A survey drone carries its camera, power board and payload as one stack that drops out through the belly. This part is the base of the stack. Positions are from the centre of the belly opening: x across, y aft.

- It passes through the opening, 153 wide and 135 long, and is screwed up against two rails with M3 nuts at (±63, −59) and (±49, 58).
- Above it: M3 spacers of the power board at (±49, −61) and (±49, 9).
- Above it: a camera with M3 threads at (±20, 21) and (±20, 61). Its lens, 30 in diameter, hangs down through the part at (0, 41).
- Below it: M3 payload spacers at (±44, −45) and (±44, 19).
- Load: 45 N down on the payload spacers, which is 1.2 kg at 3.8 g.
- Needed: 60 a year, light, sheltered from rain.

Sixteen screws and a lens have to meet one flat piece that fits through the belly. I laser-cut it from 4 mm birch plywood: every hole comes from one cut, and no tool is needed.

The plate is 132 long, which leaves 1.5 at each end of the opening. It is 138 wide in front and narrows to 112 behind, following the rail screws inward. All screw holes are 3.4, so the M3 screws go in without forcing.

The lens gets a 32 hole, with 1 mm all round. Between the board's spacers a 70 × 60 window takes out about 11 g and leaves strips at least 27 wide at the sides.

Each payload spacer carries 11 N, at most 39 mm from a rail screw. Over a strip 15 wide that bends the ply to 11 × 39 / 40 = 11 MPa, which birch plywood bears easily.

CAD program (CadQuery, mm):

```python
"""Payload plate. Here y runs aft from the drone's nose: the centre of the belly opening is at x = 0, y = 537. The underside is z = 0."""

import cadquery as cq

FLOOR_PLY = 4
CLEARANCE = {3: 3.4, 4: 4.5, 5: 5.5}
STACK_ENDS, RAIL_SCREWS = (471, 603), ((63, 478), (49, 595))  # the equipment stack drops out through the belly
BAY_SCREWS, BAY_SCREW_Y = (88, 64), 524
CAMERA_Y = 578
BOARD_Y = 511
BOARD_HOLES = (98, 70)
CAMERA_HOLES = (40, 40)


def grid(pitch, y=0):
    return [(sx * pitch[0] / 2, y + sy * pitch[1] / 2) for sy in (-1, 1) for sx in (-1, 1)]


def pairs(*spots):
    return [(s * x, y) for x, y in spots for s in (1, -1)]


POST_SPOTS = grid(BOARD_HOLES, BOARD_Y)

edge = [(69, STACK_ENDS[0]), (69, 490), (56, 585), (56, STACK_ENDS[1])]
screws = POST_SPOTS + grid(CAMERA_HOLES, CAMERA_Y) + grid(BAY_SCREWS, BAY_SCREW_Y) + pairs(*RAIL_SCREWS)

board_window = (
    cq.Workplane("XY")
    .center(0, BOARD_Y)
    .rect(70, 60)
    .extrude(FLOOR_PLY)
    .edges("|Z")
    .fillet(6)
)

result = (
    cq.Workplane("XY")
    .polyline(edge + [(-x, y) for x, y in reversed(edge)])
    .close()
    .extrude(FLOOR_PLY)
    .cut(board_window)
    .faces(">Z")
    .workplane(origin=(0, 0, 0))
    .pushPoints([(0, CAMERA_Y)])
    .hole(32)
    .faces(">Z")
    .workplane(origin=(0, 0, 0))
    .pushPoints(screws)
    .hole(CLEARANCE[3])
)
```
